This part joins the spine of a worn load-carrying frame to one shoulder's rear pivot. Datum: pivot centre on the front face; x outward, y down, z to the rear.

- Pivot sleeve: 34 mm in diameter, passing through; its flange, radius 29, lies on the front face with four M4 screws on radius 22.5, at ±94° and ±125° from x.
- A stop pin of 8 mm on radius 23 swings 37.5° either side of x and reaches 3.7 mm behind the front face.
- A friction ring, radius 29, is bonded to the rear face.
- The spine's crosspiece lies on the rear face inward of x = −83, with M8 screws at x = −132 and −112.
- A back pad is held in front by two M4 screws at x = −86, y = ±12.
- Load: 50 N at the hand, 0.75 m ahead: 37 N m of twist.
- 200 a year, left and right.

The shape is a round hub with a bar running inward. I keep everything symmetrical about y = 0, so one part serves both shoulders.

The plate is 12 mm thick. That gives the M8 screws one and a half diameters of thread, and leaves 7 mm behind the 5 mm deep stop slot. The hub's radius is 31, so that after a 2 mm edge rounding the face is still flat out to 29 for flange and friction ring. The bar is 44 mm wide and tapers to 22 at its inner end.

Between hub and crosspiece the rear face is free, so I mill a pocket of 46 × 34 mm, 9 deep, which saves 39 g. It leaves a 3 mm floor and two 5 mm rails. Counted as an open channel, 37 N m gives about 145 MPa in shear. That calls for 7075, which yields near 290; a soft alloy would have little left. Slot, bore and pocket all suit milling from plate.

CAD program (CadQuery, mm):

```python
"""Yoke arm."""

import math
import cadquery as cq

SHOULDER_CENTRE = (-55, 207, 1403)  # the three shoulder axes meet here, in the wearer's joint
SHOULDER_ABDUCTION = (-15, 60)
LEAD = 0.4  # lead-in of bores and shafts
SLOT_PLAY = 0.4  # a stop slot is so much wider than its dowel


def polar(radius, angle):
    return radius * math.cos(math.radians(angle)), radius * math.sin(math.radians(angle))


def half(span):
    return (span[1] - span[0]) / 2


def stop_slot(radius, start, end, dowel):
    """The arc slot whose ends a dowel meets at those angles."""
    w, short = (dowel + SLOT_PLAY) / 2, math.degrees(SLOT_PLAY / 2 / radius)
    a, b = min(start, end) + short, max(start, end) - short
    tip = lambda angle, way: tuple(p + q for p, q in zip(polar(radius, angle), polar(w, angle + way)))
    return (
        cq.Workplane("XY")
        .moveTo(*polar(radius + w, a))
        .threePointArc(polar(radius + w, (a + b) / 2), polar(radius + w, b))
        .threePointArc(tip(b, 90), polar(radius - w, b))
        .threePointArc(polar(radius - w, (a + b) / 2), polar(radius - w, a))
        .threePointArc(tip(a, -90), polar(radius + w, a))
        .close()
    )


STRAP_SCREWS = 24
YOKE_T, YOKE_H, YOKE_R, YOKE_END = 12, 44, 31, 65  # its inner end
YOKE_BOLTS = (75, 95)
SLEEVE_D = 34
ARM_STOP, ARM_STOP_R = 8, 23
RING_SCREWS = [polar(22.5, a) for a in (94, 125, -125, -94)]
PAD_SCREWS_AT = 121
YOKE_INWARD = lambda y: y - SHOULDER_CENTRE[1]
YOKE_ROUND, YOKE_SLOT_DEPTH = 2, 5
NECK_R = 30  # between the round head and the arm

end = YOKE_INWARD(YOKE_END)
pad = YOKE_INWARD(PAD_SCREWS_AT)

# where the neck's radius meets the arm and the head
neck_y = YOKE_H / 2 + NECK_R
neck_x = -math.sqrt((YOKE_R + NECK_R) ** 2 - neck_y**2)
head_x, head_y = (c * YOKE_R / (YOKE_R + NECK_R) for c in (neck_x, neck_y))

arm = (
    cq.Workplane("XY")
    .moveTo(end, -11)
    .lineTo(end, 11)
    .lineTo(end + 66, YOKE_H / 2)
    .lineTo(neck_x, YOKE_H / 2)
    .tangentArcPoint((head_x, head_y), relative=False)
    .threePointArc((YOKE_R, 0), (head_x, -head_y))
    .tangentArcPoint((neck_x, -YOKE_H / 2), relative=False)
    .lineTo(end + 66, -YOKE_H / 2)
    .close()
    .extrude(YOKE_T)
)
arm = arm.edges("|Z and <X").fillet(8)
arm = (
    arm.edges("|Z")
    .edges(cq.selectors.BoxSelector((end + 65, -YOKE_H, -1), (end + 67, YOKE_H, YOKE_T + 1)))
    .fillet(80)
)
arm = arm.faces("<Z or >Z").edges().fillet(YOKE_ROUND)

pocket_start, pocket_end = pad + 7, -YOKE_R - 2
pocket = (
    cq.Workplane("XY", origin=((pocket_start + pocket_end) / 2, 0, YOKE_T - 9))
    .rect(pocket_end - pocket_start, 34)
    .extrude(9)
    .edges("|Z")
    .fillet(6.5)
)
arm = arm.cut(pocket)

arm = arm.faces("<Z").workplane(origin=(0, 0, 0)).cskHole(SLEEVE_D, SLEEVE_D + 2 * LEAD, 90)
arm = arm.cut(
    stop_slot(ARM_STOP_R, -half(SHOULDER_ABDUCTION), half(SHOULDER_ABDUCTION), ARM_STOP).extrude(YOKE_SLOT_DEPTH)
)

top = cq.Workplane("XY", origin=(0, 0, YOKE_T))
arm = (
    arm.copyWorkplane(top)
    .pushPoints(RING_SCREWS + [(pad, s * STRAP_SCREWS / 2) for s in (1, -1)])
    .hole(4)
)
arm = arm.copyWorkplane(top).pushPoints([(YOKE_INWARD(y), 0) for y in YOKE_BOLTS]).hole(8)

result = arm
```
